Each of a robot's larger joint drives has a round circuit board on its back, and this cap protects it from fingers, tools and loose cables. 450 a year. Datum: centre of the board's underside, z away from the drive.

- Board: 74 mm across, 1.6 thick, with 2.7 mm holes at (0, ±33.5). It lies on a 0.5 mm pad, on a ledge of the same diameter and 2.5 mm high, which has M2.5 threads under the holes.
- Power socket: from the edge at x = −37 inward for 20 mm, 15.6 wide about y = 0, 8.2 high. Its plug comes from −x.
- Bus socket: x −31.5 to −23.8, y −17 to −9, 5.5 high, plugged from −x.
- Other parts on the board: up to 3.5 mm high.
- Free height over the board: 9 mm.
- The drive gets warm; the air is dry and a little dusty.

The cap is a shallow pot with 1.5 mm walls. Its top stands 5.4 mm over the board and leaves 3.9 mm inside for parts of 3.5. The power socket is taller than that, so I don't cover it. One opening from the edge takes both sockets with 0.4 mm of play, and the plugs slide straight in.

The skirt reaches down past the board and round the ledge, 0.4 mm clear of it. So it guides the cap on, guards the board's edge, and ends 0.3 mm above the drive's face. The screws centre the cap, as they have only 0.2 mm of play in its holes.

Two posts, 8.4 mm across, stand on the board at its holes. A screw through each clamps cap, board and pad together, so the board needs no screws of its own. The heads are sunk, with 2 mm of plastic under them.

450 a year is still few for a mould, and many caps fit into one batch of sintered PA12. It also insulates. It is painted black.

CAD program (FreeCAD, mm):

```python
"""Driver cap 74. Drawn from the board's underside."""

import FreeCAD as App
import Part
from FreeCAD import Vector

CLEARANCE = {2: 2.4, 2.5: 2.9, 3: 3.4, 4: 4.5, 5: 5.5, 6: 6.6, 8: 9}
COUNTERBORE = {2.5: 5, 3: 6, 4: 7.5, 5: 9, 6: 10.5}

# XT60PW, beside a JST PH
body = (20, 15.6, 8.2)  # length, width, height
bus = (5.5, 13.2, -17, -9)  # a socket of its own for CAN: x from, x to, y from, y to

LEDGE, BOARD_PAD, BOARD, CAP_HEIGHT, CAP_WALL, CAP_SEAT = 2.5, 0.5, 1.6, 5.4, 1.5, 2
board = 74
board_circle = board - 7


def at_screws(d, start, end):
    """Cylinders along z at the two board screws."""
    cylinder = Part.makeCylinder(d / 2, end - start, Vector(board_circle / 2, 0, start))
    return [cylinder.rotated(Vector(0, 0, 0), Vector(0, 0, 1), angle) for angle in (90, 270)]


def block(x0, x1, y0, y1, z0, z1):
    return Part.makeBox(x1 - x0, y1 - y0, z1 - z0, Vector(x0, y0, z0))


inner, top, low, edge = board / 2 + 0.4, BOARD + CAP_HEIGHT, 0.3 - LEDGE - BOARD_PAD, -board / 2
long, half = body[0] + 0.4, body[1] / 2 + 0.4
outer, ceiling = inner + CAP_WALL, top - CAP_WALL

# The profile lies on the socket's side, so that the seam falls into the opening
profile = [
    (0, top),
    (outer - 1.5, top),
    (outer, top - 1.5),
    (outer, low),
    (inner, low),
    (inner, ceiling - 0.8),
    (inner - 0.8, ceiling),
    (0, ceiling),
]
points = [Vector(-r, 0, z) for r, z in profile]
cap = Part.Face(Part.makePolygon(points + points[:1])).revolve(Vector(0, 0, 0), Vector(0, 0, 1), 360)

cap = cap.fuse(at_screws(8.4, BOARD, ceiling)).removeSplitter()
cap = cap.cut(at_screws(CLEARANCE[2.5], 0, top))
cap = cap.cut(at_screws(COUNTERBORE[2.5], top - (CAP_HEIGHT - CAP_SEAT), top))
cap = cap.cut(block(-board, edge + long, -half, half, low, top))
cap = cap.cut(block(-board, edge + bus[1] + 0.4, bus[2] - 0.4, 0, low, top))

result = cap.removeSplitter()
Part.show(result)
```
